This is the fixed top cover of our floor scrubber. Heights are from the floor, other positions from the middle of the drive axle.

- It continues an eight-sided body, 840 wide, from 445 ahead to 475 behind. The side covers end at 922 high.
- A scanner looks over it, so it stays below 1,070.
- Through it, people reach two tank openings under lids 250 across, 200 to each side and 100 behind; and a filter canister 166 across, 180 left and 297 ahead. Separate covers close these.
- A flat control panel, 582 x 200 and 2 kg, lies on it at the rear, facing a standing person. Its devices are up to 35 deep, and a 38 mm filler neck passes through beside the screen.
- A camera pod, 176 wide, stands in the middle of the front edge, from 423 to 456 ahead and from 908 to 952 high.

Wet hands, knocks, 300 a year. We have no budget for large moulds.

A piece this large can't have an injection mould at 300 a year, so I vacuum form it in ABS, with a 3 mm wall, over one simple tool. Every side leans inward as it rises, and the lower edge by 1 in 10, so the sheet lifts off. Ridges have a 5 mm inside radius, because sheet thins over sharp ones.

The foot starts at 924 mm, 2 mm above the side covers, and the top is at 1,063. The rear slopes at 38 degrees, which turns the panel toward a standing person. A step 13 mm deep along each side stiffens the sheet.

The router then cuts the openings: two for the lids, one large one in front for canister and scanner, and one behind the panel for its devices. Inside corners have a 6 mm radius to suit the cutter. The strip left between the lids is 99 mm wide, which gives room for their hinges. A 42 mm hole clears the filler neck, and a notch 184 mm wide in the front edge clears the camera pod.

CAD program (CadQuery, mm):

```python
"""Roof. Its facets are set out with z from the floor; the solid is built with z = 0 at the roof's foot, 924 above the floor.
In both, x and y start at the middle of the drive axle, +x to the right and +y ahead."""

import cadquery as cq

UP = cq.Vector(0, 0, 1)
FORE = (0, 1, 0)
AFT = (0, -1, 0)
RIGHT = (1, 0, 0)
SIDES = (-1, 1)  # left, right
CLEAR = {3: 3.4, 4: 4.5, 5: 5.5, 6: 6.6, 8: 9}  # clearance holes
HALF_W, NOSE_Y, TAIL_Y, NOSE_X, TAIL_X, SIDE_FRONT, SIDE_REAR = 420, 445, -475, 255, 235, 280, -315
ROOF_FOOT = 924
EAVES_Z = 934
ROOF_Z = 1063
ROOF_X, ROOF_FRONT, ROOF_REAR = 298, 300, -310
WALL, SEAM = 3, 2.5  # formed wall, and the gap round lids
TOOL_ROOM = 120  # how far a forming tool may reach under its cover
TRIM_R, BLEND = 6, 5  # inside corner that the router leaves, and radius on the forming tools' ridges
SHOULDER_DEPTH, LEDGE_Z, RIDGE_X, COVE = 13, 965, 336, 4
LID_X, LID_Y, LID_CORNERS = (52, 366), (-281, 30), (26, 42)
SERVICE = [(0, 400), (88, 400), (98, 418), (150, 418), (245, 369), (268, 300), (268, 195), (125, 55), (78, 55), (43, 20), (0, 20)]
FILLER_AT = (208, -5)  # on the console
TRIM_X, TRIM_Y, REACH = 1000, 1100, 200


def whole(half):
    """An outline from its right half."""
    return [*half, *((-x, y) for x, y in reversed(half) if x)]


def anticlockwise(points):
    return points if sum(a[0] * b[1] - a[1] * b[0] for a, b in zip(points, points[1:] + points[:1])) > 0 else points[::-1]


def facet(point, normal):
    return cq.Vector(point), cq.Vector(normal).normalized()


def facet_through(a, b, c):
    """A facet that looks up."""
    normal = (cq.Vector(b) - cq.Vector(a)).cross(cq.Vector(c) - cq.Vector(a))
    return facet(a, normal if normal.z > 0 else normal * -1)


def both_sides(facets):
    return [*facets, *(facet((-p.x, p.y, p.z), (-n.x, n.y, n.z)) for p, n in facets if abs(n.x) > 1e-9)]


def sunk(facets, depth):
    return [(p - n * depth, n) for p, n in facets]


def bevelled(facets, z_flush, z_deep, depth):
    """Upright facets leant over: flush at one height, sunk by depth at the other."""
    return [facet(p + UP * z_flush, n + UP * (depth / (z_deep - z_flush))) for p, n in facets]


def faceted(facets, inset):
    """What lies behind all the facets by inset, down to the end of the tool room."""
    body = cq.Workplane("XY", origin=(0, 0, -TOOL_ROOM)).box(
        TRIM_X + 160, TRIM_Y + 160, REACH + TOOL_ROOM + 20, centered=(True, True, False))
    for p, n in facets:
        plane = cq.Plane(origin=p - n * inset - UP * ROOF_FOOT, normal=n)
        body = body.cut(cq.Workplane(plane).rect(3000, 3000).extrude(2000))
    return body


SIDE, NOSE, TAIL = facet((HALF_W, 0, 0), RIGHT), facet((0, NOSE_Y, 0), FORE), facet((0, TAIL_Y, 0), AFT)
CHEEK = facet((HALF_W, SIDE_FRONT, 0), (NOSE_Y - SIDE_FRONT, HALF_W - NOSE_X, 0))
HAUNCH = facet((HALF_W, SIDE_REAR, 0), (SIDE_REAR - TAIL_Y, TAIL_X - HALF_W, 0))
FRONT_SLOPE = facet_through((0, ROOF_FRONT, ROOF_Z), (0, NOSE_Y, EAVES_Z), (NOSE_X, NOSE_Y, EAVES_Z))
REAR_SLOPE = facet_through((0, ROOF_REAR, ROOF_Z), (0, TAIL_Y, EAVES_Z), (TAIL_X, TAIL_Y, EAVES_Z))
ROOF_TOP = facet((0, 0, ROOF_Z), UP)
ROOF_SLOPES = both_sides([
    facet_through((ROOF_X, 0, ROOF_Z), (HALF_W, SIDE_FRONT, EAVES_Z), (HALF_W, SIDE_REAR, EAVES_Z)),
    facet_through((ROOF_X, ROOF_FRONT, ROOF_Z), (HALF_W, SIDE_FRONT, EAVES_Z), (NOSE_X, NOSE_Y, EAVES_Z)),
    facet_through((ROOF_X, ROOF_REAR, ROOF_Z), (HALF_W, SIDE_REAR, EAVES_Z), (TAIL_X, TAIL_Y, EAVES_Z))])
CONSOLE = cq.Plane(origin=(0, (ROOF_REAR + TAIL_Y) / 2, (ROOF_Z + EAVES_Z) / 2 - ROOF_FOOT), xDir=RIGHT, normal=REAR_SLOPE[1])


def roof_body(inset):
    """The hipped roof, with a sunk shoulder along each side."""
    hull = [ROOF_TOP, FRONT_SLOPE, REAR_SLOPE, *ROOF_SLOPES]
    lip = bevelled(both_sides([SIDE, NOSE, TAIL, CHEEK, HAUNCH]), EAVES_Z, EAVES_Z + 10, 1)
    ridge = both_sides([facet((RIDGE_X, 0, 1023), (1, 0, 0.3)), facet((RIDGE_X, 294, 1023), (1, 0.55, 0.34)), facet((RIDGE_X, -306, 1023), (1, -0.75, 0.37))])
    eaves = faceted(hull + lip + [facet((0, 0, LEDGE_Z), UP)], inset)
    shoulders = faceted([ROOF_TOP, FRONT_SLOPE, REAR_SLOPE, *sunk(ROOF_SLOPES, SHOULDER_DEPTH), *lip], inset)
    coves = [facet(p + (n * n.z - UP) * ((p.z - LEDGE_Z - COVE) / (1 - n.z ** 2)), n + UP) for p, n in ridge if abs(n.y) > 0.1]  # ease the sheet into the ledge's corner
    return (
        eaves.add(shoulders)
        .add(faceted(hull + lip + ridge, inset))
        .add(faceted(hull + lip + ridge[::3] + coves, inset))
        .combine()
        .solids()
    )


def window(points, grow=0):
    """A cutter through the points, grown by so much, with the router's radius in its outer corners."""
    ring = [cq.Vector(*p) for p in anticlockwise(points)]
    legs = [((p - ring[k - 1]).normalized(), (ring[(k + 1) % len(ring)] - p).normalized()) for k, p in enumerate(ring)]
    turns = [(p + cq.Vector(a.y + b.y, -a.x - b.x) * (grow / (1 + a.dot(b))), a.cross(b).z) for p, (a, b) in zip(ring, legs) if abs(a.cross(b).z) > 1e-6]
    outer = [p + UP * (REACH / 2) for p, turn in turns if turn > 0]
    return (
        cq.Workplane("XY")
        .polyline([(p.x, p.y) for p, _ in turns]).close()
        .extrude(REACH)
        .edges("|Z").filter(lambda e: any((e.Center() - p).Length < 1e-3 for p in outer))
        .fillet(TRIM_R)
    )


def lid_points(side=1):
    """Each lid lies over one of the recovery tank's two manholes."""
    (inner, outer), (y0, y1), (rear, front) = LID_X, LID_Y, LID_CORNERS
    return [(side * x, y) for x, y in ((outer, y0), (inner + rear, y0), (inner, y0 + rear), (inner, y1 - front), (inner + front, y1), (outer, y1))]


def on_console(*point):
    """A point of the console as seen from above."""
    return CONSOLE.toWorldCoords(point).toTuple()[:2]


def face_of(body, inset):
    """All that lies behind the cover's outer face by inset, with the ridges rounded as the sheet lies over its tool."""
    skin = body.shell(WALL + BLEND - inset).solids().val()
    return cq.Workplane(obj=cq.Solid.makeSolid(skin.outerShell()))


body = roof_body(WALL + BLEND)
panel = (
    face_of(body, 0)
    .cut(face_of(body, WALL))
    .intersect(cq.Workplane("XY").rect(TRIM_X, TRIM_Y).extrude(REACH))
)

console = [(-236, 85), (226, 85), (226, 54), (164, 54), (164, -82), (-208, -82)]
for side in SIDES:
    panel = panel.cut(window(lid_points(side), SEAM))
panel = (
    panel.cut(window(whole(SERVICE), SEAM))
    .cut(window([on_console(*p) for p in console]))
    .cut(window(whole([(0, 420), (72, 420), (92, 442), (92, 462), (0, 462)])))  # notch for the camera pod
    .cut(cq.Workplane("XY").pushPoints([on_console(*FILLER_AT, -WALL / 2)]).circle(42 / 2).extrude(REACH))
)

screws = [(side * x, y) for side in SIDES for x, y in ((278, 88), (222, -88))]
panel = panel.cut(
    cq.Workplane(CONSOLE).workplane(offset=1).pushPoints(screws).circle(CLEAR[5] / 2).extrude(-(WALL + 2))
)

result = panel
```
